Inductive sensors tell a cutting gantry that an axis is near its end. Each needs a target fixed to the rail or beam.

- Sensor: M8, range 2 mm, assured to 1.6 mm on an 8 × 8 steel target. Its face passes 4 mm above the mounting surface, along the line through the two fixing threads.
- Fixing threads: M3, 40 mm apart.
- The sensor must trip 45 mm before the midpoint between the threads, whichever end of the axis the target serves. It runs on for 25 mm to a rubber buffer, squeezes it, and must stay tripped throughout.
- In the tightest places a wall stands 7 mm to one side of the line, and another part passes 4.5 mm above the surface.
- No load; iron dust and damp halls.
- 1,000 a year.

The sensor's range is stated for steel, and aluminium would shorten it, so this is mild steel. A thickness of 3 mm leaves a 1 mm gap under the sensor, inside the assured 1.6 mm, and 1.5 mm under the part that passes above.

The tripping edge lies 45 mm from the midpoint. Making the bar symmetrical gives 90 mm, and then it fits either end of an axis either way round. After tripping, 65 mm of steel remain beyond the buffer's first contact.

The width is 12 mm: more than the 8 mm target, and 1 mm clear of the wall. At the buffer the sensor stands right over one of the screws, so their heads are countersunk flush. Bright flat bar already has this section, and only sawing, drilling, tumbling and zinc plating are left.

CAD program (build123d, mm):

```python
"""Limit dog."""

from collections import namedtuple
from build123d import *

DOWN = (0, 0, -1)
SIDES = (-1, 1)
STANDING = (Align.CENTER, Align.CENTER, Align.MIN)
CLEARANCE = {3: 3.4, 4: 4.5, 5: 5.5, 6: 6.6, 8: 9, 10: 11}  # ISO 273, medium
SINK_RATIO = 2.24  # ISO 10642 head
POINT = 0.3  # length of a drill's point, in diameters
DOG_L = 90
DOG_W = 12
DOG_H = 3
DOG_SCREW = 20
Drilling = namedtuple("Drilling", "at along d depth tap pitch thread ream counterbore sink", defaults=(0, 0, 0, False, None, 0))


def countersunk(m, at, along, depth, sunk=0):
    return Drilling(at, along, CLEARANCE[m], depth + 1, sink=SINK_RATIO * m + 2 * sunk)


DOG_HOLES = [countersunk(3, (s * DOG_SCREW, 0, DOG_H), DOWN, DOG_H) for s in SIDES]


def mouth(hole):
    """The plane of a hole's mouth, its Z pointing out of the work."""
    return Plane(hole.at, z_dir=-Vector(hole.along))


def drill(holes):
    """Cuts the holes into the part that is being built, like ones as one pattern."""
    patterns = {}
    for hole in holes:
        patterns.setdefault(hole._replace(at=None, along=None), []).append(mouth(hole))
    for hole, planes in patterns.items():
        with Locations(*planes):
            if hole.counterbore:
                CounterBoreHole(hole.d / 2, hole.counterbore[0] / 2, hole.counterbore[1], hole.depth)
            elif hole.sink:
                CounterSinkHole(hole.d / 2, hole.sink / 2, hole.depth, 90)
            else:
                Hole(hole.d / 2, hole.depth)
            if hole.tap:
                Hole(hole.tap / 2, hole.thread)
            with Locations((0, 0, -hole.depth - POINT * hole.d)):
                Cone(0, hole.d / 2, POINT * hole.d, align=STANDING, mode=Mode.SUBTRACT)


with BuildPart() as dog:
    Box(DOG_L, DOG_W, DOG_H, align=STANDING)
    drill(DOG_HOLES)

result = dog.part
```
